Please design the front strip of a tank's rim, one per tank and 20 a year. It lies on top of the front wall, a PP sheet 19.05 mm thick, and is welded there. Its inner edge is flush with the wall's inner face. The tank's inside corners are 3,810 mm apart. At each of them the strip meets an end strip, 19.05 mm thick, on a 45° line running outward, and the two are fused on a hot plate. The top must be flat throughout.

Work bars rest on it with up to 500 N, perhaps right at the outer edge. It also holds the wall's top against water pressure, about 590 N per metre outward, between cross walls 952 mm apart. A clip for a probe lead is held by an M6 × 16 screw, 66.7 mm in from the right inside corner; that screw must not enter the wall. Keep within 85 mm of the wall's inner face. Splashes are dilute acid and caustic, up to 60 °C.

Lying flat, the strip is a beam on its side that holds the wall's top. I make it 76.2 mm wide and 19.05 mm thick, in PP so that it fuses to its neighbours. Between cross walls it sees 590 N/m × (0.952 m)² / 12 = 45 N·m, and 45 × 6 / (19.05 × 76.2²) gives 2.4 MPa.

It overhangs the wall by 57 mm. A 500 N bar at the very edge, its load spreading at 45°, gives 3 × 500 / 19.05², about 4 MPa.

The ends are mitred at 45°, so the strip is 3,810 mm long inside and 3,962.4 mm outside, within a 4 m sheet. It is sawn from strip.

The clip's M6 hole is tapped on the strip's centreline, 19 mm outside the wall, so the screw stays in the overhang and no wet joint is pierced.

The model, in build123d:

```python
"""Front rim. The origin is midway between the tank's inside corners and 381 mm behind the front wall's inner face, level with the wall's top; the front is toward -y."""

from build123d import *

IN = 25.4
LENGTH = 156 * IN
INSIDE_W = 30 * IN
PLATE = 0.75 * IN  # base, walls and rim
RIM_W = 3 * IN
INSIDE_L = LENGTH - 2 * RIM_W
RIM_SCREW = 6
CLIP_AT = (INSIDE_L / 2 - 2.625 * IN, -(INSIDE_W + RIM_W) / 2)
RIM_X, RIM_Y = INSIDE_L / 2, INSIDE_W / 2
FRONT_RIM = [(-RIM_X - RIM_W, -RIM_Y - RIM_W), (RIM_X + RIM_W, -RIM_Y - RIM_W), (RIM_X, -RIM_Y), (-RIM_X, -RIM_Y)]


def flat(outline, thickness):
    with BuildPart() as sheet:
        with BuildSketch():
            Polygon(*outline, align=None)
        extrude(amount=thickness)
    return sheet.part


with BuildPart() as rim:
    add(flat(FRONT_RIM, PLATE))
    with Locations(CLIP_AT):
        Hole(RIM_SCREW / 2)  # M6

result = rim.part
```
